This cover closes the top of a cargo drone's fuselage over freight, tank and electronics. It comes off for every loading.

Measure aft from its joint with the engine cowl, and up from its foot. At 0 the cowl's top is 50 mm high. The fuselage is 244 mm wide as far as 816, then each side closes by 4.3 degrees. The fixed rear deck meets the cover at a seam that starts at 818 and leans back, rising at 40 degrees; the deck's crown there is about 79 mm high. A flat ring, 3 mm thick and 239.8 mm wide, stands inside the foot and carries the fixings. The fuselage's edges lie 2 mm below the foot and carry foam tape; more foam seals the seam and the front end.

A carton 140 mm wide lies from 358 to 658, with its top at 98. Fuel hoses rise to 72 between 235 and 325. Suction in fast flight is about 160 N in all. Expect rain, spilled petrol and careless hands. We make 12 a year.

A cover that is handled at every loading should flex and not crack, so I choose polycarbonate with a 1.2 mm wall. It is formed over a plug, which is cheap enough for 12 a year. Petrol attacks bare polycarbonate, so both faces and all cut edges are painted, with a petrol-proof paint that is made for polycarbonate; the solvents in others can craze it.

The shape runs from 50 mm high at the cowl to a hump of 132 mm, and falls again to the deck. Over the carton, the shoulders are nearly square. A round section of the same height would cut into the carton's front upper corners; this one passes about 15 mm above them. The sides lean inward all along, so the shell lifts off its plug.

The foot is straight and level, to fit round the ring and press on the foam along the fuselage's edges. The rear is routed along the 40-degree seam, with half of a 1.5 mm gap on this side. There are no holes in the shell, because the ring carries the fixings.

The model, in CadQuery:

```python
"""Hatch. x runs forward, with the joint to the cowl at x = 526, and z runs up from the foot.
SILL and HATCH_Z are heights above the fuselage's belly."""

import math
import cadquery as cq

SILL = 228
WAIST_X = -290
SEAM_SLOPE, SEAM_GAP = 40, 1.5  # the joint between hatch and rear deck
HATCH_Z = 230
COVER_WALL = 1.2
HATCH_ROWS = [(-400, 113.5, 77, 2.7, 0.04), (-290, 121.5, 93, 2.9, 0.07), (-160, 122, 120, 3.5, 0.16), (-60, 122, 131, 4.6, 0.22),
              (60, 122, 132, 6.5, 0.24), (90, 122, 131, 7, 0.24), (130, 122, 124, 7, 0.23), (300, 122, 93, 6, 0.16), (540, 122, 47, 3.8, 0.06)]
HATCH_FRONT = 526


def sin(a):
    return math.sin(math.radians(a))


def cos(a):
    return math.cos(math.radians(a))


def tan(a):
    return math.tan(math.radians(a))


def row_at(rows, x):
    """A cover's row at any x, on curves that never overshoot the given rows."""
    k = min(max(sum(r[0] <= x for r in rows) - 1, 0), len(rows) - 2)
    step = rows[k + 1][0] - rows[k][0]
    t, out = (x - rows[k][0]) / step, []
    for i in range(1, len(rows[0])):
        rates = [(b[i] - a[i]) / (b[0] - a[0]) for a, b in zip(rows, rows[1:])]
        slopes = [rates[0], *(2 * p * q / (p + q) if p * q > 0 else 0 for p, q in zip(rates, rates[1:])), rates[-1]]
        out.append((1 + 2 * t) * (1 - t) ** 2 * rows[k][i] + t * (1 - t) ** 2 * step * slopes[k]
                   + t * t * (3 - 2 * t) * rows[k + 1][i] + t * t * (t - 1) * step * slopes[k + 1])
    return out


def skin_point(rows, x, angle, depth=0):
    """A point of a cover's section at x, round from the left side, so deep under its outer face."""
    def outer(x, angle):
        half, high, full, lean = row_at(rows, x)
        r = (abs(cos(angle)) ** full + abs(sin(angle)) ** full) ** (-1 / full)
        return cq.Vector(x, half * r * cos(angle) * (1 - lean * r * sin(angle)), high * r * sin(angle))

    normal = (outer(x, angle + 0.1) - outer(x, angle - 0.1)).cross(outer(x + 0.1, angle) - outer(x - 0.1, angle)).normalized()
    flat = cq.Vector(0, normal.y, normal.z)
    point = outer(x, angle) - flat * (depth / flat.Length ** 2)
    return cq.Vector(x, point.y, 0) if angle in (0, 180) else point


def cover_curve(rows, x, depth=0):
    angles = range(0, 181, 6)
    return cq.Edge.makeSpline([skin_point(rows, x, a, depth) for a in angles], parameters=list(range(len(angles))))


def stations(rows, step):
    """Where a cover is lofted: at each row, and evenly between."""
    xs = [r[0] for r in rows]
    return [a + (b - a) * k / n for a, b in zip(xs, xs[1:]) for n in [max(round((b - a) / step), 1)] for k in range(n)] + xs[-1:]


def wall_sections(rows, step, depths=(0, COVER_WALL)):
    """The sections of a cover that is open below."""
    pairs = [[cover_curve(rows, x, depth) for depth in depths] for x in stations(rows, step)]
    return [cq.Wire.assembleEdges([a, cq.Edge.makeLine(a.endPoint(), b.endPoint()), b, cq.Edge.makeLine(b.startPoint(), a.startPoint())])
            for a, b in pairs]


def seam_x(z):
    return WAIST_X - (z - SILL) / tan(SEAM_SLOPE)


HATCH_STEP = 45


def seam_point(base_z, shift, z):
    """A point of the slanted joint behind the hatch, at z above the foot, for a cover whose foot is at base_z."""
    return seam_x(base_z + z) + shift / sin(SEAM_SLOPE), z


# side view of the room between the slanted joint and the cowl
room = (
    cq.Workplane("XZ")
    .polyline([seam_point(HATCH_Z, SEAM_GAP / 2, -10), (HATCH_FRONT, -10), (HATCH_FRONT, 200), seam_point(HATCH_Z, SEAM_GAP / 2, 200)])
    .close()
    .extrude(200, both=True)
)

hatch = cq.Workplane(obj=cq.Solid.makeLoft(wall_sections(HATCH_ROWS, HATCH_STEP))).intersect(room)

result = hatch
```
